A tracked beach robot weighing 800 kg loaded sometimes has to be winched out of soft sand or lashed to a trailer. Design the rear attachment point; each robot has two, so 120 a year.

It stands on the rear face of a steel cross tube, 60 mm high with a 3 mm wall. Take the middle of that face as datum. The user's 2 t bow shackles have a 16 mm pin and about 20 mm between their jaws. A fixed bar crosses behind: its front is 150 mm behind the datum and its underside 12 mm above it. An arm carries it on the eye's outer side: the arm's near side is 40 mm from the middle of the eye's thickness, it runs back from the tube to 205 mm behind the datum, and its underside is 28 mm below the datum. The strap has to pass below that bar, lifting a loose rubber flap that hangs from the bar's rear.

One point alone may take 8 kN to the rear, up to 20° sideways. Salt water and sand reach it.

This is a flat plate loaded mostly in its own plane, so it is laser cut from 12 mm S355 and welded to the tube. The thickness slips between the shackle's jaws.

The hole is 26 mm, so a sandy 16 mm pin goes in easily. It lies 65 mm behind the tube and 50 mm below its middle, which leads the strap under the bar and its arm. At least 17 mm of steel remains around it.

A hole 20 mm below the middle would clear the bar, but not the arm. On a 20° pull outward the strap's middle is about 40 mm aside at the arm's end, so half the strap's width would run into the arm. From 50 mm, the strap's middle passes 22 mm under the arm.

The root is 52 mm high, so the weld ends close to the tube's top and bottom walls and does not pull only on the thin middle of the face.

The sideways pull decides the thickness. The shackle turns with it, so the pin bears on one end of the hole's rear edge, 6 mm off the plate's middle: (2.74 kN × 78 mm + 7.52 kN × 6 mm) / 1,248 mm³ = 207 MPa. The rearward pull, 50 mm below the root's middle, adds 82 MPa, for about 289 MPa in all. S235 would yield at 235 MPa, so the plate is S355, which yields at 355 MPa. A 10 mm plate would reach about 388 MPa and yield even then. The tube's 3 mm wall under this side pull is to be tested. The outer corners are rounded to 28 mm to spare straps.

The model, in build123d:

```python
"""Tow eye."""

from functools import cache
from build123d import *

PAD = 12  # S355 plate


def outline(points, mode=Mode.ADD):
    """A polygon in the open sketch; a third number rounds that corner."""
    with BuildSketch(mode=Mode.PRIVATE) as shape:
        area = sum(a[0] * b[1] - a[1] * b[0] for a, b in zip(points, [*points[1:], points[0]]))
        Polygon(*[p[:2] for p in (points if area > 0 else points[::-1])], align=None)
        for p in points:
            if len(p) > 2:
                fillet(shape.vertices().sort_by_distance((*p[:2], 0))[0], p[2])
    add(shape.sketch, mode=mode)


def circles(points, d, mode=Mode.SUBTRACT):
    with Locations(*points):
        Circle(d / 2, mode=mode)


@cache
def make_tow_eye():
    """Takes a 2 t shackle, to tow, winch or lash the robot; it stands on x = 0."""
    with BuildPart() as eye:
        with BuildSketch():
            outline([(0, -26), (45, -80, 20), (95, -80, 28), (95, 10, 28), (0, 26)])
            circles([(65, -50)], 26)  # low, so that a strap passes under the bar's arm
        extrude(amount=PAD / 2, both=True)
    return eye.part


result = make_tow_eye()
```
